- Holds a hand-posed claw out in front of a walking robot. People will lift the robot by it.
- Datum: the rear fixing screw at (0, 0); x forward, y outward.
- It lies on a metal angle with M3 screws at (0, 0) and (10, 0). The angle ends at x = 15.
- The claw turns on an M3 screw at (43, 16.8). A second M3 screw, 8 mm further out on a line 27° from x, ends its swing.
- Load: held level by one claw with a jolt of twice its weight, the robot bends the arm across its flat face by 1.9 N m at the claw's pivot, falling to 1.4 N m at (10, 0).
- It must not stay bent.
- Users add sensors with M3 screws at 10 mm pitch.
- Left and right are needed, 400 a year in all.

The bending is greatest at the pivot, farthest from the robot, so this arm grows toward its free end: 10 mm wide at the angle and 12 at the pivot.

Thickness does most of the work. At the pivot hole, 3 mm sheet leaves (12 - 3.2) x 3² / 6 = 13.2 mm³, so 1.9 N m gives about 145 MPa. At (10, 0), 1.4 N m on 10.2 mm³ gives about 137. The 5052-H32 aluminium yields at 193 MPa. In 2 mm the pivot section would see about 325 MPa and stay bent.

It is a flat laser-cut plate with no bends, so turning it over makes the other hand. Three spare 3.2 mm holes run back from the pivot at 10 mm pitch. The first two are free for the users' sensors; the angle's end partly covers the third. They cost little, because the bending falls toward the robot as the arm narrows. The cut edges are tumbled, then anodised.

The part in build123d (millimetres):

```python
"""Claw arm. Points along +x and splays toward +y. It widens toward the wrist, where it bends most when the robot is carried by a claw."""

import math
from build123d import *

HOLE = 3.2  # clearance for M3
GRID = 10
EDGE = 5  # hole centre to plate edge
ARM_L, ARM_SPLAY = 37, 27  # jaws at any setting clear the front legs at full swing
ARM_T, WRIST_W = 3, 12  # held out level by one claw, the robot at twice its weight stresses the arm to 146 MPa of the 193 at which it yields
WRIST = Vector(GRID, 0) + Vector(ARM_L, 0).rotate(Axis.Z, ARM_SPLAY)
STOP_R = 8
STOP = Vector(STOP_R, 0).rotate(Axis.Z, ARM_SPLAY)


def bar(*ends):
    """A strip round a chain of (place, radius), with straight flanks."""
    with BuildSketch() as strip:
        for place, radius in ends:
            with Locations(Vector(place)):
                Circle(radius)
        for (a, ra), (b, rb) in zip(ends, ends[1:]):
            a, b = Vector(a), Vector(b)
            lean = math.degrees(math.acos((ra - rb) / (b - a).length))
            left, right = ((b - a).normalized().rotate(Axis.Z, turn) for turn in (lean, -lean))
            Polygon(a + right * ra, b + right * rb, b + left * rb, a + left * ra, align=None)
    return strip.sketch


def polar(radius, angle):
    return Vector(radius, 0).rotate(Axis.Z, angle)


stop = WRIST + STOP
with BuildPart() as arm:
    with BuildSketch():
        add(bar(((0, 0), EDGE), ((GRID, 0), EDGE), (WRIST, WRIST_W / 2), (stop, EDGE)))
        with Locations((0, 0), (GRID, 0), stop, *[WRIST - polar(GRID * k, ARM_SPLAY) for k in range(4)]):
            Circle(HOLE / 2, mode=Mode.SUBTRACT)
    extrude(amount=ARM_T / 2, both=True)

result = arm.part
```
